- One-way door in the dust bin of a robot vacuum: open while it sucks, shut when the bin is carried to the waste.
- Port: 60 wide and 10.5 high, in an almost upright PC wall. Air blows inward.
- Wall round the port, inside the bin: flat, free for 15 below and 20 to each side. The filter's underside is 6.4 above the port's upper edge.
- Up to 3,000 Pa of suction; the flap should take only a small part of it.
- Dust, hair and some moisture. The bin may be rinsed.
- 60,000 a year.

A sheet that hangs over the port needs no hinge and no spring. I cut it from 0.5 mm NBR, which bends easily and can be rinsed.

It measures 64 × 18.5 mm. It overlaps the port by 2 mm at the sides and below, enough to rest on the wall. Above, 6 mm are glued and stay under the filter.

The free part is 12.5 mm long. With rubber of about 5 MPa, lifting its edge by 10 mm takes 8 × 5 × 0.67 × 10 / 12.5³ = 0.14 N. Over the port's 630 mm² that is about 0.2 kPa, a small share of the suction.

Fully raised, the flap bends at the port's upper edge and lies level, still 6 mm below the filter.

CAD program (OpenSCAD, mm):

```openscad
// Inlet flap. Glued along its top edge; the air lifts it, and it keeps the dust in when the container is out.

$fn = 96;

inlet = [30, 29.5, 40];  // half length, bottom, top
thickness = 0.5;
corner_r = 1;

module centred(length, width, r) {
    offset(r)
        square([length - 2 * r, width - 2 * r], center = true);
}

// A flat piece cut from sheet.
linear_extrude(thickness)
    centred(2 * inlet[0] + 4, inlet[2] - inlet[1] + 8, corner_r);
```
